In each joint drive of a walking robot, this part joins a strain wave reducer's flexible cup to the output hub. It also nips the output bearing and carries a thin rod that passes the output's angle to an encoder. z = 0 is the hub's end face, plus toward the reducer.

- Hub: 40 mm h6 journal with a 20 mm hollow; eight M6 threads on a 30 mm circle, the first at 22.5°.
- Bearing inner ring: 40 mm bore, ends at z = −4. A picked shim of about 0.3 mm lies on it.
- Flexible cup: 40 mm boss seated at z = 6; 20 mm bore, 5.3 mm deep; eight 6.6 mm holes to match the hub. Outside the boss its thin floor starts at z = 6.4 and must stay free.
- Rod: 3 mm spigot, 9 mm long, shoulder at z = 10.8 ± 0.03.
- A fixed nut with a 55 mm bore surrounds the part up to z = 1.
- Torque: 178 N m peak.
- 90 a year.

The part must pass 178 N m, centre two neighbours and set two heights, so I turn it from 7075. The cup's pilot and the rod's seat are cut in one chucking, because the rod must run true with the reducer.

Torque passes by friction, face to face. Eight M6 at 14 N m give about 11.7 kN each, and 8 × 11.7 kN × 0.15 × 15 mm = 210 N m. The eight 6.6 mm holes let the screws run through into the hub.

A skirt reaches back over the hub's journal to z = −3.7 and meets the shim. The disc still seats on the hub, and the shim alone sets the nip on the bearing.

The outside is 48 mm, which clears the nut by 3.5 mm all round. The face steps down 1 mm outside the 40 mm boss, so the cup's floor flexes freely.

The 19.99 mm pilot centres the cup. The rod presses into a 2.98 mm bore up to its shoulder.

CAD program (FreeCAD, mm):

```python
"""Output disc. The hub's end face, the brief's z = 0, lies at z = 25 here; plus is toward the reducer."""

import math

import FreeCAD as App
import Part
from FreeCAD import Vector

CLEAR = {2: 2.2, 2.5: 2.9, 3: 3.4, 4: 4.5, 5: 5.5, 6: 6.6}
LEAD = 0.5  # lead-in chamfer
REGISTER_PLAY = 0.01  # play of the pilot in the cup's bore, on the diameter
PILOT_D = 20
OUTPUT_D = 48
ROLLER_BORE = 40
ROLLER_W = 10
ROLLER_Z = 11
BEARING_SHIM = (40.1, 50, 0.3)
DISC_Z = 25
DISC_T = 5
FLEX_Z = 31
FLEX_BOSS_D = 40
FLEX_BOSS_T = 5.3
FLEX_PCD = 30
FLEX_N = 8
ROD_SEAT_D = 2.98
ROLLER_TOP = ROLLER_Z + ROLLER_W


def broken(corners):
    """A turned outline of (diameter, z) or (diameter, z, chamfer) corners, as points in the XZ plane."""
    points, out = [Vector(c[0] / 2, 0, c[1]) for c in corners], []
    for k, corner in enumerate(corners):
        if len(corner) > 2:
            for other in (points[k - 1], points[(k + 1) % len(points)]):
                out.append(points[k] + (other - points[k]).normalize() * corner[2])
        else:
            out.append(points[k])
    return out


def half_section(corners):
    points = broken(corners)
    return Part.Face(Part.makePolygon(points + [points[0]]))


DISC_SKIRT_Z = ROLLER_TOP + BEARING_SHIM[2]
DISC_END = FLEX_Z + FLEX_BOSS_T - LEAD
DISC_PILOT_D = PILOT_D - REGISTER_PLAY
OUTPUT_DISC_OUTLINE = [(ROD_SEAT_D, DISC_Z), (ROLLER_BORE, DISC_Z), (ROLLER_BORE, DISC_SKIRT_Z, LEAD), (OUTPUT_D, DISC_SKIRT_Z, LEAD), (OUTPUT_D, DISC_Z + DISC_T, LEAD),
                       (FLEX_BOSS_D, DISC_Z + DISC_T), (FLEX_BOSS_D, FLEX_Z, LEAD), (DISC_PILOT_D, FLEX_Z), (DISC_PILOT_D, DISC_END, LEAD), (ROD_SEAT_D, DISC_END)]

disc = half_section(OUTPUT_DISC_OUTLINE).revolve(Vector(0, 0, 0), Vector(0, 0, -1), 360)

holes = []
for k in range(FLEX_N):
    angle = math.radians(180 / FLEX_N + k * 360 / FLEX_N)
    base = Vector(FLEX_PCD / 2 * math.cos(angle), FLEX_PCD / 2 * math.sin(angle), DISC_Z - 1)
    holes.append(Part.makeCylinder(CLEAR[6] / 2, FLEX_Z - DISC_Z + 2, base))
disc = disc.cut(holes)

result = disc
Part.show(result)
```
